- Two grooves in a robot's forearm give a spanner access to the screws of a bolted seam. This part shuts one of them.
- The groove is 4.2 mm wide at the surface, between lands 75 mm across.
- Along each side wall runs a ledge, 0.5 mm wide and 72.3 mm across. Between the ledges the groove is open, 3.2 mm wide, down to a 54 mm neck with the screw heads.
- Nothing turns at this seam.
- The cover is taken off and refitted by hand over the 75 mm tube at each service.
- Splashes, dust, oily hands; IP54.
- 6,000 a year.

Only two ledges of 0.5 mm carry the cover, so it must bridge 3.2 mm and hold itself in place. A moulded band of NBR does this without any fastener, and bears oil.

The band is 4.8 mm wide and is squeezed into the 4.2 mm groove, which seals it on both walls. Its bore is 72.0 mm for ledges of 72.3 mm, so it sits with a slight stretch of 0.4%. That alone would not keep it seated, since rubber squeezed by 12.5% across tries to grow by 6% round: the grip of the two walls holds it. At 1.8 mm thick it spans the open middle.

For fitting, the bore stretches to 75 mm, or 4.2%, which takes no tool. Chamfers of 0.5 mm on the outer edges ease the crown. On its ledges the band stands 0.45 mm proud of the lands, and up to 0.7 mm once the squeeze has thickened it. A shallow groove divides it into two beads.

CAD program (build123d, mm):

```python
"""Forearm flat ring. Two beads with a groove between them."""

import math
from types import SimpleNamespace
from build123d import *

RECESS = 5.5  # a port's recess, which pilots the neighbour's flange
FLANGE_T = 5.5
WASHER_T = 0.5
RING_SQUEEZE, RING_STRETCH = 0.6, 0.4  # the flat rings are this much wider than their grooves, and smaller than their seats
RING_PROUD = 0.3
SLIDE_RING_PLAY = 0.2
PRELOAD_GAP = 1  # working height of the wave washers
WHEEL_UP = 3.6
WHEEL_T = 1.5
LINING_T = 0.6
PRESSURE_T = 0.6
SHIM_T = 0.5
PIN_L = 11
PIN_UP = 0.5
SPRING_FITTED = 7
SOLENOID_AXIS = 6.3
LOW_POST = 12
MID_POST = 20
BOARD_T = 1.6
HEAD_DEEP = 13
HEAD_H = 10.5
HEAD_LAP = 3
BLOCK_T = 4
BLOCK_DEEP = 7
DISC_T = 0.6
READER_T = 3.5
MAGNET_T, MAGNET_GAP, MAGNET_SET = 5.5, 0.5, 1.1  # the ring slides this far each way, and is set to its gap by a gauge laid on the standoffs
GROMMET_LIP = 1.2
STEADY_UP = 0.5
STEADY_FLOAT = 0.8


def joint_size(**given):
    """One size of joint, with the heights that follow from its parts."""
    j = SimpleNamespace(**given)
    j.r = j.d / 2
    j.step = j.port + j.seam
    j.flange_face = -j.seam - RECESS
    j.flange_back = j.flange_face + FLANGE_T
    j.mouth = j.flange_back + WASHER_T + 0.7 * j.m + 0.4
    j.slide_end = j.mouth + j.slide_lap
    j.neck_end = j.slide_end + WASHER_T + 0.7 * j.m  # the slide ring goes back until it bares the screw heads
    j.slide_r = (j.neck + SLIDE_RING_PLAY + j.d) / 4
    j.ring_face = j.flange_face + 5
    j.seat = j.ring_face + j.gear_l
    j.hub_floor = j.ring_face - j.bearing_w - PRELOAD_GAP
    j.hub_end = j.hub_floor - j.m
    j.motor_floor = j.seat + j.seal_w + 1
    j.stack_z = j.motor_floor + 1 + j.winding
    j.shield_z = j.stack_z + j.stack + j.winding + 1
    j.deck = j.shield_z + j.bearing_w + 1.5
    j.wheel_z = j.deck + WHEEL_UP
    j.lining_z = j.wheel_z - LINING_T
    j.hub_bore = j.shaft - 0.2  # the rear bearing passes freely over the brake hub's seat
    j.pressure_z = j.wheel_z + WHEEL_T + LINING_T
    j.shim_z = j.pressure_z + PRESSURE_T + PRELOAD_GAP
    j.clip_z = j.shim_z + SHIM_T - 0.1
    j.hub_top = j.clip_z + j.clip_t + 2.5
    j.spring_z = j.deck + PIN_UP - PIN_L - SPRING_FITTED
    j.board_z = j.deck + LOW_POST
    j.board_top = j.board_z + BOARD_T
    j.board_r = j.room / 2 - 0.5
    j.head_z = j.board_top + BLOCK_T
    j.head_r = j.disc_d / 2 - HEAD_LAP + HEAD_DEEP - BLOCK_DEEP / 2
    j.disc_z = j.head_z + (HEAD_H - DISC_T) / 2
    j.tail_r = (j.shaft - 1) / 2
    j.cover_z = j.board_top + MID_POST
    j.magnet_top = j.cover_z - READER_T - MAGNET_GAP
    j.magnet_stop = j.magnet_top - MAGNET_T - MAGNET_SET
    j.steady_z = j.cover_z + STEADY_UP
    j.tube_top = j.steady_z + j.steady_w
    j.roof_z = j.tube_top + STEADY_FLOAT + GROMMET_LIP
    j.tab_x = j.pin_r - SOLENOID_AXIS
    j.flat = min(j.step + j.hub_end - 2, j.board_r - 1)  # clears the hub of the next joint
    return j


SMALL = joint_size(
    name="Small", d=75, port=46.15, seam=48.5, rim=25, neck=72.4, room=69, m=3, bolts=8, pcd=62, keyhole=6.8, twist=10.5, port_thread=6.8, slide_lap=2.2,
    cap=((37, 49, -36.8, 43), (36.2, 60, -36.5, 54.3), (27, 59.3, -27, 55)),
    post_r=31, posts={60: 12, 180: 10, 300: 12},
    gear_d=70, gear_t=16.5, gear_l=23, gear_pcd=64, gear_bolts=8, gear_screw=22, ring_d=50, ring_pcd=44, ring_bolts=8, spline_d=35.6, cam_t=6,
    bearing="6802", shaft=15, bearing_d=24, bearing_w=5, inner_ring=17.9, shaft_bore=11, cam_bore=17, seal=18, seal_d=24, seal_w=3,
    stator=50, stack=8, winding=4, stator_bore=35, rotor_bore=26, stator_rim=1.6, hub=28, tube=10, tube_bore=6,
    steady="MR128", steady_bore=8, steady_d=12, steady_w=3.5, steady_ring=9.1, cap_ribs=(14, 112, 248, 346),
    pocket_r=26, pocket_floor=28, pocket_low=-15, shield_r=30.5, shield_screws=(40, 110, 215, 320), shield_screw=12,
    brake_newtons=32, pin_r=28.5, arm_root=5, arm_fillet=8, wheel_bore=20, shim_d=28, clip_groove=19, clip_t=1.2, clip_b=2.6, clip_lug=4, clip_gap=3.6, disc_d=36, magnet_d=22,
    plug_r=27, plugs=dict(J1=83, J2=107, J3=-24, J4=-44, J5=33, J6=164, J7=199, J8=279), rated_amps=3.4, motor_wire="AWG20",
    rated=7.8, peak=28, motor_nm=0.25, grams=dict(flexspline=250, ring=170, cam=25, stator=83, rotor=33, bearing=7, steady=1))
FORE_TUBE = 75
FORE_GAP = 4.2


def chamfered(points):
    """The corners of an outline; a third number on a corner is its chamfer."""
    out = []
    for before, p, after in zip(points[-1:] + points[:-1], points, points[1:] + points[:1]):
        if len(p) == 2:
            out.append(p)
        else:
            out += [tuple(p[i] + (q[i] - p[i]) * p[2] / math.dist(p[:2], q[:2]) for i in (0, 1)) for q in (before, after)]
    return out


def outline(points, plane=Plane.XZ):
    corners = chamfered(list(points))
    if sum(a[0] * b[1] - a[1] * b[0] for a, b in zip(corners, corners[1:] + corners[:1])) < 0:
        corners.reverse()
    return Face(Wire.make_polygon([plane.from_local_coords(p) for p in corners]))


def turned(section):
    with BuildPart() as piece:
        revolve(outline(section), Axis.Z)
    return piece.part


SMALL.free = SimpleNamespace(winding=26, motor=43, brake=13, head=14, reader=20, tube=106, J1=42, J2=47, J3=35, J4=55)

seat, edge, middle, half = (SMALL.neck - RING_STRETCH) / 2, FORE_TUBE / 2 + RING_PROUD, FORE_GAP / 2, (FORE_GAP + RING_SQUEEZE) / 2

result = turned([(seat, middle - half), (edge, middle - half, 0.5), (edge, middle - 0.5), (edge - RING_PROUD, middle), (edge, middle + 0.5), (edge, middle + half, 0.5), (seat, middle + half)])
```
